- Clamps a drone's propeller and forms the nose of the rotor, which turns anticlockwise seen from above.
- Datum: the hub's top face, z = 0: polycarbonate, 13.2 mm across, with a 5.25 mm bore.
- An M5 x 0.8 stem stands 6 mm above that face.
- A slipping hub must tighten the nut, not loosen it.
- Tightened at the field to 0.8 N m with a steel rod just under 2 mm thick; this gives about 450 N.
- Lift of 9 N pulls up on it; speed up to 13,700 rpm.
- The craft's height limit leaves 25 mm above the hub.
- No sharp point or loose pieces.
- Yearly need: 10,000.

A slipping hub lags behind its anticlockwise shaft, so it drags the nut clockwise. A right-hand thread therefore tightens.

I turn the nut from 6061-T6 bar, which is light and takes the thread well. The flange is 12.2 mm across and stays on the hub's face. It spreads 450 N over about 95 mm², under 5 MPa on the plastic.

The M5 thread is 7.2 mm deep for 6 mm of stem, so the nut clamps before it bottoms. Above the flange the body tapers from 10.4 to 6.2 mm across and closes in a rounded nose with a small flat, 15 mm high in all. At the end of the thread the wall is still 1.7 mm.

For the rod, a 2 mm cross hole goes through at 11.5 mm, just above the drilled bore, with its mouths countersunk to 2.6 mm. The nut needs no flats and stays round, which also keeps it in balance.

CAD program (build123d, mm):

```python
"""Bullet nut."""

import math
from build123d import *

STEM_D = 5
NUT_D, NUT_H, NUT_FLANGE_T = 12.2, 15, 1.2
NUT_CONE = [(5.2, 2.1), (3.1, 12.6)]
NUT_TIP_D, NUT_BLEND_R = 1.2, 1.2
NUT_THREAD_L, NUT_DRILL_D, NUT_DRILL_L = 7.2, 4.2, 8.6
TOMMY_D, TOMMY_MOUTH_D, TOMMY_Z = 2, 2.6, 11.5
UP = (Align.CENTER, Align.CENTER, Align.MIN)


def slope(degrees):
    return math.tan(math.radians(degrees))


def height_on(line, x):
    """Height of a chain of points at x."""
    (x0, z0), (x1, z1) = next(pair for pair in zip(line, line[1:]) if pair[0][0] <= x <= pair[1][0])
    return z0 + (z1 - z0) * (x - x0) / (x1 - x0)


def bullet_nut_profile():
    """(radius, z) from the flange up to the tip, and the point halfway round the nose."""
    radius, z = NUT_CONE[1]
    nose = (NUT_TIP_D / 2 + 0.67 * (radius - NUT_TIP_D / 2), z + 0.69 * (NUT_H - z))
    return [(NUT_D / 2, 0), (NUT_D / 2, NUT_FLANGE_T), *NUT_CONE, (NUT_TIP_D / 2, NUT_H)], nose


def tommy_mouth():
    """The nut's radius at its cross hole."""
    return height_on([(z, radius) for radius, z in NUT_CONE], TOMMY_Z)


(*flank, tip), nose = bullet_nut_profile()
with BuildPart() as nut:
    with BuildSketch(Plane.XZ):
        with BuildLine():
            Polyline(tip, (0, NUT_H), (0, NUT_DRILL_L + NUT_DRILL_D / 2 / slope(59)), (NUT_DRILL_D / 2, NUT_DRILL_L), (NUT_DRILL_D / 2, NUT_THREAD_L),
                     (STEM_D / 2, NUT_THREAD_L), (STEM_D / 2, 0), *flank[:2])
            RadiusArc(flank[1], flank[2], NUT_BLEND_R)
            Line(*flank[2:])
            ThreePointArc(flank[-1], nose, tip)
        make_face()
    revolve()
    with Locations((0, 0, TOMMY_Z)):
        Cylinder(TOMMY_D / 2, NUT_D, rotation=(0, 90, 0), mode=Mode.SUBTRACT)
    for side in (-1, 1):
        with Locations(Plane((side * (tommy_mouth() - TOMMY_MOUTH_D / 2), 0, TOMMY_Z), z_dir=(side, 0, 0))):
            Cone(0, TOMMY_MOUTH_D, TOMMY_MOUTH_D, align=UP, mode=Mode.SUBTRACT)

result = nut.part
```
